The last gear of a robot's wrist turns the hollow tool flange at up to 520°/s with peaks of 12 N·m, reversing. Its pinion has 19 teeth of module 1, lies 42 mm off the flange's axis and spans 1 to 11 mm behind the rear face of the flange's bearing, a crossed roller ring with a 60 mm bore. From the front the flange reaches into that bore, up to 3 mm from its rear face, and has six M4 threads there on a 51 mm circle. Its 42 mm sleeve runs on backward through the gear. The room is 72 mm across and ends 18 mm behind the bearing. Nothing else holds the bearing's inner ring on the flange. The pinion's bearings sit in an eccentric cartridge, which is turned until the two gears have 0.02 mm of backlash. Greased; 1,000 a year.

The 42 mm distance sets the count: 2 × 42 / 1 − 19 = 65 teeth, 67 mm over the tips, which leaves 2.5 mm to the room's wall.

The wheel also does the bearing's clamping. A 60 mm spigot, 2.8 mm long, enters the inner ring and centres the gear. It stops 0.2 mm short of the flange, so the six M4 screws pull the gear's shoulder against the ring and not against the flange. The bore is 42.5 mm, to clear the sleeve.

The rim is 10 mm wide and meets the pinion over 9 mm. The tooth force is 12 / 0.0325 = 370 N, roughly 95 MPa at the root. Screw heads add 4 mm behind, which leaves 4 mm to the room's end.

42CrMo4 is turned from tube, drilled, hobbed and hardened. The spigot is ground last, since it decides how true the teeth run.

CAD program (CadQuery, mm):

```python
"""Twist wheel."""

import math
import cadquery as cq

CLEARANCE = {3: 3.4, 4: 4.5, 5: 5.5, 6: 6.6, 8: 9, 10: 11, 12: 13.5}  # ISO 273 medium
PLAY = 0.04


def polar(r, angle):
    return r * math.cos(math.radians(angle)), r * math.sin(math.radians(angle))


def gear(module, teeth, backlash, z0, z1):
    """Involute teeth of 20 degrees, one of them on +x."""
    pitch_r = module * teeth / 2
    base, root, tip = pitch_r * math.cos(math.radians(20)), pitch_r - 1.25 * module, pitch_r + module
    involute = lambda r: math.tan(math.acos(base / r)) - math.acos(base / r)
    half = lambda r: math.degrees((math.pi * module / 2 - backlash) / (2 * pitch_r) + involute(pitch_r) - involute(r))
    at = lambda r, side, k: polar(r, 360 * k / teeth + side * half(r))
    middle = (root + tip) / 2
    outline = cq.Workplane("XY", origin=(0, 0, z0)).moveTo(*at(root, 1, -1))
    for k in range(teeth):
        outline = (
            outline.lineTo(*at(root, -1, k))
            .threePointArc(at(middle, -1, k), at(tip, -1, k))
            .lineTo(*at(tip, 1, k))
            .threePointArc(at(middle, 1, k), at(root, 1, k))
        )
    return outline.close().extrude(z1 - z0)


TWIST_MODULE = 1
TWIST_WHEEL = 65
SLEEVE_SEAL = (42, 52, 4)
TWIST_BACKLASH = 0.01

TWIST_WHEEL_WIDTH, TWIST_WHEEL_BORE = 10, SLEEVE_SEAL[0] + 0.5

# Collar on top of the teeth
collar = (
    cq.Workplane("XZ")
    .polyline([(0, 0), ((60 - PLAY) / 2, 0), ((60 - PLAY) / 2, 2.3), (59 / 2, 2.8), (0, 2.8)])
    .close()
    .revolve(360, (0, 0, 0), (0, 1, 0))
)

wheel = gear(TWIST_MODULE, TWIST_WHEEL, TWIST_BACKLASH, -TWIST_WHEEL_WIDTH, 0).union(collar)

# Bore, with a lead-in from below
bore = cq.Workplane("XY", origin=(0, 0, -TWIST_WHEEL_WIDTH)).circle(TWIST_WHEEL_BORE / 2).extrude(TWIST_WHEEL_WIDTH + 3)
wheel = (
    wheel.cut(bore)
    .edges(cq.selectors.NearestToPointSelector((0, 0, -TWIST_WHEEL_WIDTH)))
    .chamfer(0.5)
)

# Clearance holes for the M4 bolts
bolt_holes = (
    cq.Workplane("XY", origin=(0, 0, -TWIST_WHEEL_WIDTH))
    .polarArray(51 / 2, 0, 360, 6)
    .circle(CLEARANCE[4] / 2)
    .extrude(TWIST_WHEEL_WIDTH + 3)
)

result = wheel.cut(bolt_holes)
```
